This is the fixed core of a direct-drive propeller motor. It holds the wound stator and both bearings in line, and leads the stator's heat away. A craft has four, so 20,000 a year.

Heights are from the motor deck, on the rotor's axis, in mm. The stator has a 72 bore and sits from 8 to 18; below it the windings start at radius 39.8. Two bearings, 12 × 24 × 6, sit at 3 to 9 and 18 to 24. A wave washer, 1 high when fitted, goes under the upper one and must be able to push its outer ring. The deck is 3 thick, takes four M4 screws from below on a 50 circle, and has a 15 hole at radius 24.5 for the motor leads and a 20 hole under the shaft. The turning cap stays above 28 between radius 16 and 38.

The propeller lifts up to 120 N through the lower bearing, and the stator's reaction reaches 5 N m. Fine spray gets in.

Heat and alignment both matter here, so I use one A380 die casting with its fitting surfaces turned afterwards.

A thin floor joins a central hub to an outer rim. The rim is turned to 71.96 mm for the bonded stator, which stands on a shoulder at height 8. That shoulder ends at radius 38, clear of the windings. Eight radial fins, 2.2 mm thick at the floor and 1.5 mm at the top, tie hub and rim together and carry heat down to the deck.

The bearing seats are 24.02 mm, so the outer rings slide and the wave washer can preload the pair. Between them the bore narrows to 21 mm. The lower bearing pushes up against that step, which takes the 120 N straight into metal; the upper side of the step, at height 17, supports the washer.

Four bosses give the M4 screws 9 mm of thread. Four openings in the floor lie between them; one lines up with the deck's hole for the leads. The foot is faced, so that the motor stands square.

The fins part the carrier into eight bays up to height 16. With a plain foot only the one over the lead hole could empty: four have no opening, and the deck shuts the other three. So each bay has a slot cast in the underside of the foot, 3 mm wide and 3 mm deep, from radius 30 out through the rim; it breaks through the 2.5 mm floor and lets the spray run out onto the deck. The bay over the lead hole has one too, so that the carrier drains whichever way round it is screwed on.

The model, in CadQuery:

```python
"""Stator carrier."""

import math
import cadquery as cq

STATOR_BORE = 72
STATOR_Z = 8
STACK = 10
BEARING_D = 24
BEARING_W = 6
BEARING_Z = (3, 18)
CARRIER_H, BEARING_SEAT = BEARING_Z[1] + BEARING_W, BEARING_D + 0.02  # G7: the outer rings slide, so that the wave washer preloads the pair
WAVE_T = 1  # the wave washer's height when fitted
MOTOR_SCREW_R = 25
LEAD_R = 24.5


def tan(degrees):
    return math.tan(math.radians(degrees))


CARRIER_D, CARRIER_WAIST, STATOR_PLAY = 76, 21, 0.04

rim, seat = (STATOR_BORE - STATOR_PLAY) / 2, BEARING_SEAT / 2
low, high, top = BEARING_Z[0] + BEARING_W, BEARING_Z[1] - WAVE_T, STATOR_Z + STACK
mouth = (BEARING_D + 1) / 2
lead_in = mouth - seat  # 45 degree chamfers on the bearing seats

carrier = (
    cq.Workplane("XZ")
    .polyline([
        (seat, lead_in), (mouth, 0), (CARRIER_D / 2, 0), (CARRIER_D / 2 - 0.2, STATOR_Z),
        (rim, STATOR_Z), (rim, top), (33.8, top), (33.2, 2.5), (15.4, 2.5), (14.8, CARRIER_H),
        (mouth, CARRIER_H), (seat, CARRIER_H - lead_in), (seat, high),
        (CARRIER_WAIST / 2 + 0.3, high), (CARRIER_WAIST / 2, low), (seat, low),
    ])
    .close()
    .revolve(360, (0, 0, 0), (0, 1, 0))
)

screw_boss = cq.Solid.makeCone(8.4 / 2, 8.4 / 2 - 7 * tan(2), 7)
bosses = (
    cq.Workplane("XY", origin=(0, 0, 2))
    .polarArray(MOTOR_SCREW_R, 45, 360, 4)
    .eachpoint(lambda loc: screw_boss.moved(loc), True)
)

# cooling fins
fins = (
    cq.Workplane("XY", origin=(0, 0, 2))
    .polarArray((14 + 34.5) / 2, 22.5, 360, 8)
    .rect(34.5 - 14, 2.2)
    .extrude(top - 4, taper=1.5)
)

lead_hole = cq.Solid.makeCone(13.9 / 2, 13.9 / 2 + 4 * tan(3), 4)
leads = (
    cq.Workplane("XY", origin=(0, 0, -1))
    .polarArray(LEAD_R, 0, 360, 4)
    .eachpoint(lambda loc: lead_hole.moved(loc), True)
)

# drains under the rim, one for each bay between the fins
drains = (
    cq.Workplane("XY", origin=(0, 0, -1))
    .polarArray(35, 0, 360, 8)
    .rect(10, 3)
    .extrude(4, taper=1.5)
)

# M4 motor screws, right through the bosses
screws = (
    cq.Workplane("XY", origin=(0, 0, -1))
    .polarArray(MOTOR_SCREW_R, 45, 360, 4)
    .circle(4 / 2)
    .extrude(12)
)

result = carrier.union(bosses).union(fins).cut(leads).cut(drains).cut(screws)
```
